Eight thin wires and a 2 mm screened pair have to pass from a robot's forearm into its wrist through a hollow steel pivot, bore Ø18 and 20 mm long. The pivot turns ±120 degrees at up to 412 degrees a second. We want a piece that turns with it, guards the leads from the steel and gives them a place to be tied, so that they coil flat round it outside. Taking the pivot's outer end as zero, a fixed cap with a Ø32 hole ends at 6 mm, and the inside of the forearm's cover is at 21 mm. 800 a year.

The leads rub here at every move, so the piece is acetal, turned from rod. A Ø18.09 shank presses into the pivot with 0.09 mm of interference and runs 1 mm past its inner end, so no steel edge meets the wires. The bore is Ø16.

Outside, a Ø26 collar seats on the pivot's end and turns 3 mm clear of the cap's hole. Beyond the collar half of the tube is milled away. The leads come in through the open side, and the half shell that remains is a horn for the coil. It ends at 19 mm, 2 mm under the cover. A Ø4 hole through its 5 mm wall, 9 mm out, takes the cable tie. The coil can then wind and unwind without pulling on the wires inside the wrist.

CAD program (CadQuery, mm):

```python
"""J5 cable drum. z points outward along the pivot, whose outer end, the zero of the brief, is at z = 16."""

import cadquery as cq

LEAD_IN = 0.5

PIVOT_BORE = (18, -4, 16)
DRUM_D, DRUM_COLLAR, DRUM_TOP = 26, 18, 35
DRUM_EYE_D = 4

pivot_r = (PIVOT_BORE[0] + 0.09) / 2
drum_r = DRUM_D / 2
bore_r = 16 / 2
bottom, shoulder = PIVOT_BORE[1] - 1, PIVOT_BORE[2]

# (radius, z), with a lead-in at each sharp edge
profile = [
    (pivot_r - LEAD_IN, bottom),
    (pivot_r, bottom + LEAD_IN),
    (pivot_r, shoulder),
    (drum_r - LEAD_IN, shoulder),
    (drum_r, shoulder + LEAD_IN),
    (drum_r, DRUM_TOP - LEAD_IN),
    (drum_r - LEAD_IN, DRUM_TOP),
    (bore_r + LEAD_IN, DRUM_TOP),
    (bore_r, DRUM_TOP - LEAD_IN),
    (bore_r, bottom + LEAD_IN),
    (bore_r + LEAD_IN, bottom),
]
drum = cq.Workplane("XZ").polyline(profile).close().revolve(360, (0, 0, 0), (0, 1, 0))

open_side = cq.Workplane("XY", origin=(0, 0, DRUM_COLLAR)).box(
    2 * DRUM_D, DRUM_D, DRUM_TOP - DRUM_COLLAR, centered=(True, False, False)
)

drum_eye = (
    cq.Workplane("YZ", origin=(DRUM_D / 2, 0, 25))
    .circle(DRUM_EYE_D / 2)
    .extrude(-DRUM_D / 4)
    .rotate((0, 0, 0), (0, 0, 1), -25)
)

result = drum.cut(open_side).cut(drum_eye)
```
